Users set each axis of a vacuum stage roughly by hand before they close the chamber. They do it with this part, which also ends the forward travel.

What it meets, measured along the screw's axis from the motor housing's outer face at the forward stop:
- the housing's wall, 1 mm thick, with an 8.5 mm hole round the screw; the part must land on this wall;
- the screw's 6.35 mm shoulder, level with the wall's inner face;
- the screw's end beyond it, 3.96 mm across and 4.9 mm long, with a notch centred 3.1 mm from the shoulder, its flat 1.5 mm from the axis, for an M2.5 x 5 set screw.

Turning takes about 55 N mm, and fingers should need no more than 10 N. A neighbouring slide leaves 8 mm of room from the axis. It must trap no air. 600 are needed a year.

Torque and finger force set the smallest radius: 55/10 = 5.5 mm. The neighbouring slide sets the largest, 8 mm. I take 15.5 mm across, which needs 55/7.75 = 7 N.

It is turned from stainless 303, which can stay bare in vacuum. Forty flutes, 0.25 mm deep, give grip.

A hub 8 mm across and 1 mm high enters the housing's hole and meets the screw's shoulder, while the broad face round it lands on the wall as the stop. The hub also lets a body only 4.6 mm thick hold a 5 mm deep bore, just longer than the screw's end. The bore is 4 mm, for 0.04 mm of play.

The radial M2.5 hole stands over the notch. With its point on the flat, the 5 mm set screw ends 6.5 mm from the axis, below the rim. A 3 mm hole through the bore's floor vents it.

The part in FreeCAD (millimetres):

```python
"""Knob."""

import FreeCAD as App
import Part
from FreeCAD import Vector

EDGE = 0.4
KNOB_D, KNOB_T, KNOB_HOLE = 15.5, 4.6, 3
HUB_D = 8
HUB_H = 1
FLUTES, FLUTE_D, FLUTE_R = 40, 1, 8
STUB_BORE = 4
KNOB_SEAT = 5
KNOB_SCREW_Z = -2.1

knob = Part.makeCylinder(KNOB_D / 2, KNOB_T, Vector(0, 0, -KNOB_T))
knob = knob.makeChamfer(EDGE, [e for e in knob.Edges if isinstance(e.Curve, Part.Circle)])

flute = Part.makeCylinder(FLUTE_D / 2, KNOB_T, Vector(FLUTE_R, 0, -KNOB_T))
flutes = [flute.rotated(Vector(0, 0, 0), Vector(0, 0, 1), i * 360 / FLUTES) for i in range(FLUTES)]
knob = knob.cut(flutes)  # grip

hub = Part.makeCylinder(HUB_D / 2, HUB_H)
knob = knob.fuse(hub).removeSplitter()

hole = Part.makeCylinder(KNOB_HOLE / 2, KNOB_T + HUB_H, Vector(0, 0, -KNOB_T))
seat = Part.makeCylinder(STUB_BORE / 2, KNOB_SEAT, Vector(0, 0, HUB_H - KNOB_SEAT))
knob = knob.cut(hole).cut(seat)

screw = Part.makeCylinder(2.5 / 2, KNOB_D / 2, Vector(KNOB_D / 2, 0, KNOB_SCREW_Z), Vector(-1, 0, 0))
knob = knob.cut(screw)

result = knob.removeSplitter()
Part.show(result)
```
